- The thumb sets a hair straightener's heat with this piece, which moves a slide switch inside the grip.
- Heights are z from the plane where the iron's arms meet.
- Switch: casing top at z 11.5; stem 2 x 2 mm, up to z 14.8; four positions 2 mm apart, 6 mm of travel in all. The switch has its own detents and end stops.
- Housing: a slot 20.4 x 7.4 mm with round ends, centred on the travel. The wall's inner face is a flat at z 13.0, 34 x 9.2 mm; its outer face is near z 15.
- The slot must stay covered in every position, against hair and dust.
- Damp hands and hair products; the grip stays cool. It is in plain view.
- 100,000 a year.

In a cool grip ABS is enough, and it takes lacquer well. The knob is moulded, parted under its flange, then lacquered.

The flange does the covering. It is 27 mm long, so with the knob 3 mm off centre it still reaches 10.5 mm past the slot's middle, where the slot ends at 10.2 mm. It is 1.1 mm thick and runs between the switch casing and the wall, 0.3 mm above the one and 0.1 mm below the other.

The part in the slot is 13.8 x 7 mm. That leaves 0.3 mm at each end of the travel, so the switch's stops act first, and 0.2 mm at each side.

The underside is cored to keep the walls even. Two bars across the core stand 2.2 mm apart and carry the stem with little lost motion. The top stands about 2 mm proud, with a shallow dish and a ridge for the thumb.

The part in CadQuery (millimetres):

```python
"""Slider knob."""

import cadquery as cq

DRAFT = 0.6
GAP = 0.2  # between mouldings
SLOT = (20.4, 7.4)
TRAVEL = 6
FLANGE, FLANGE_Z, FLANGE_T, KNOB_TOP, KNOB_DISH = (27, 8.8), 11.8, 1.1, 17.3, 60
STEM = 2
RIB = 1.1

top = FLANGE_Z + FLANGE_T
length, width = SLOT[0] - TRAVEL - 0.6, SLOT[1] - 2 * GAP

knob = (
    cq.Workplane("XY")
    .workplane(offset=top)
    .slot2D(length, width, 90)
    .extrude(KNOB_TOP - top, taper=1.5)
)
dish = (
    cq.Workplane("YZ", origin=(0, 0, KNOB_TOP - 0.5 + KNOB_DISH))
    .circle(KNOB_DISH)
    .extrude(width, both=True)
)
knob = knob.cut(dish).faces(">Z").edges().fillet(0.4)

# thumb ridge
ridge = cq.Workplane("XY").workplane(offset=KNOB_TOP - 1).ellipse(2.7, 1.1).extrude(0.9)

flange = (
    cq.Workplane("XY")
    .workplane(offset=FLANGE_Z)
    .rect(FLANGE[1], FLANGE[0])
    .extrude(FLANGE_T)
    .edges("|Z")
    .fillet(1)
)

# cored, with a fork for the switch's stem
core_profile = (
    cq.Sketch()
    .slot(length - width, width - 2.6, angle=90)
    .rarray(1, STEM + GAP + RIB, 1, 2)
    .rect(width, RIB, mode="s")
    .reset()
)
core = (
    cq.Workplane("XY")
    .workplane(offset=FLANGE_Z)
    .placeSketch(core_profile)
    .extrude(KNOB_TOP - 1.8 - FLANGE_Z, taper=DRAFT)
)

result = knob.union(ridge).union(flange).cut(core)
```
